Three 1.2 mm wires, side by side as a flat lead, leave a servo through its end wall and must not chafe or pull on their solder joints while the model shakes. The wall is 1.3 mm thick. Its notch, centred on the lead, is 5.2 mm wide and 2.4 mm high, and is split between two case parts that close on each other in height. Inside the wall there is a space 6.2 mm wide. Outside, no more than 2.5 mm may stand out, because the servo is tilted lead first into a tight frame opening. Annual need: 20,000.

The case closes on the notch in height, so the rubber can do the gripping. I make the body 2.8 mm high for a 2.4 mm notch. Closing the case squeezes it by 0.4 mm, or 14%, and clamps the lead in its 3.6 x 1.2 mm slot. No knot or tie is needed.

The waist is 5.2 mm wide and 1.3 mm long, the size of the notch. A flange inside and a nose outside are each 6.0 mm wide. Their 0.4 mm shoulders keep the grommet from sliding either way. The flange is 1.0 mm thick and fits the 6.2 mm space.

The nose stands out 2.0 mm, which keeps the wires off the wall's edge where they bend. That is within the 2.5 mm allowed, so it passes the frame when the servo is tilted in. Its 1.2 mm corner radii run along the lead and only take the sharp edges off its sides.

NBR is soft enough for the moulded flange to be stripped through the waist of the mould.

The model, in build123d:

```python
"""Grommet. The lead runs along Z; z = 0 is the outside of the servo's end wall, and the nose points to +Z."""

from build123d import *

END_WALL = 1.3
WEB_R = 0.4
LEAD_D = 1.2
NOTCH_W = 5.2
GROMMET_H = 2.8  # the notch squeezes it, and so grips the lead
GROMMET_FLANGE_W, GROMMET_FLANGE_T = 6.0, 1.0
GROMMET_NOSE_L, GROMMET_NOSE_R = 2.0, 1.2  # low enough to tilt lead first into a frame opening of 36 x 15.5


def level(z):
    return Plane.XY.offset(z)


with BuildPart() as part:
    with BuildSketch():
        Rectangle(NOTCH_W, GROMMET_H)
    extrude(amount=-END_WALL)
    with BuildSketch(level(-END_WALL)):
        RectangleRounded(GROMMET_FLANGE_W, GROMMET_H, WEB_R)
    extrude(amount=-GROMMET_FLANGE_T)
    with BuildSketch():
        RectangleRounded(GROMMET_FLANGE_W, GROMMET_H, GROMMET_NOSE_R)
    extrude(amount=GROMMET_NOSE_L)
    with BuildSketch():
        SlotOverall(3 * LEAD_D, LEAD_D)
    extrude(amount=2 * GROMMET_NOSE_L, both=True, mode=Mode.SUBTRACT)

result = part.part
```
